Needed: 2,000 a year of a post for a small clockwork.

- It ties two steel plates together and keeps their inner faces 12 mm apart. Each plate is 0.6 mm thick and has a 1.6 mm hole for it.
- The mainspring's outer end is rolled to an eye that slips over the post endwise and pulls on it. The strip is 5.5 mm wide and 0.2 mm thick, centred 3.15 mm from the left plate.
- Worst pull: 27 N, when someone forces the key of a tight spring.
- Room: the spring's arbor is 14.8 mm away, centre to centre, and the run-down coil reaches 11 mm from it. The eye has to fit in between.
- It is never taken out again.

As a beam on two supports, the post carries 27 × 3.15 × 8.85/12 = 63 N mm. At 2.4 mm diameter that makes 46 MPa, which plain soft steel bears easily. With the strip round it, the eye stays well inside the 3.8 mm between post centre and coil.

It is turned from cold-heading wire in one set-up, alike at both ends, so it can't go in the wrong way round. This steel is soft enough to rivet. The body is 12 mm long between shoulders, and these set the distance of the plates. A tenon of 1.5 mm at each end passes through the plate and is riveted to a head 2.4 mm across and 0.3 mm high.

Each shoulder is chamfered by 0.15 mm over the last 0.3 mm, to lead the spring's eye on. A ring of 2.1 mm outside diameter is left to bear on the plate round its hole.

The model, in FreeCAD:

```python
"""Pillar."""

import FreeCAD as App
import Part
from FreeCAD import Vector

SIDES = (1, -1)  # left, right
PLAY = 0.1
LEAD_IN = 0.3
FRAME_X = 6
PLATE_T = 0.6
PILLAR_D, PILLAR_TENON_D, STAKE_H = 2.4, 1.5, 0.3


def stepped(start, *steps, bore=0):
    """The outline (x, radius) of a shaft of steps (diameter, x at its end, and a cone's diameter there), with lead-ins at both ends and onto a press seat."""
    points = []
    for diameter, end, *cone in steps:
        ramp = LEAD_IN if points and 0 < diameter / 2 - points[-1][1] < PLAY else 0
        points += [(start + ramp, diameter / 2), (end, (cone or [diameter])[0] / 2)]
        start = end
    for way in SIDES:
        (x, r), (next_x, next_r) = points[:2]
        if r == next_r:
            lead = min(LEAD_IN, (r - bore / 2) / 3, abs(next_x - x) / 3)
            points[:1] = [(x, r - lead), (x + way * lead, r)]
        points.reverse()
    return [p for p, before in zip(points, [None, *points]) if p != before]


def double_ended(*steps):
    """The outline of a shaft that has the same steps each way from its middle."""
    half = stepped(0, *steps)[2:]
    return [(-x, r) for x, r in half[::-1]] + half


def turned(outline, bore=0):
    points = [(outline[-1][0], bore / 2), *outline[::-1], (outline[0][0], bore / 2)]
    points.append(points[0])
    half = Part.Face(Part.makePolygon([Vector(x, r, 0) for x, r in points]))
    return half.revolve(Vector(0, 0, 0), Vector(1, 0, 0), 360)


def upset(head_d, head_h, diameter, bore=0):
    """The length of plain end that is riveted down into this head."""
    return head_h * (head_d**2 - bore**2) / (diameter**2 - bore**2)


def pillar_outline(shut):
    """Its shoulders are chamfered for the eye of the mainspring."""
    outside, lead = FRAME_X + PLATE_T, LEAD_IN / 2
    tenon = [(PILLAR_TENON_D, outside), (PILLAR_D, outside + STAKE_H)] if shut else [(PILLAR_TENON_D, outside + upset(PILLAR_D, STAKE_H, PILLAR_TENON_D))]
    return double_ended((PILLAR_D, FRAME_X - LEAD_IN), (PILLAR_D, FRAME_X, PILLAR_D - 2 * lead), *tenon)


shut = True

result = turned(pillar_outline(shut))
Part.show(result)
```
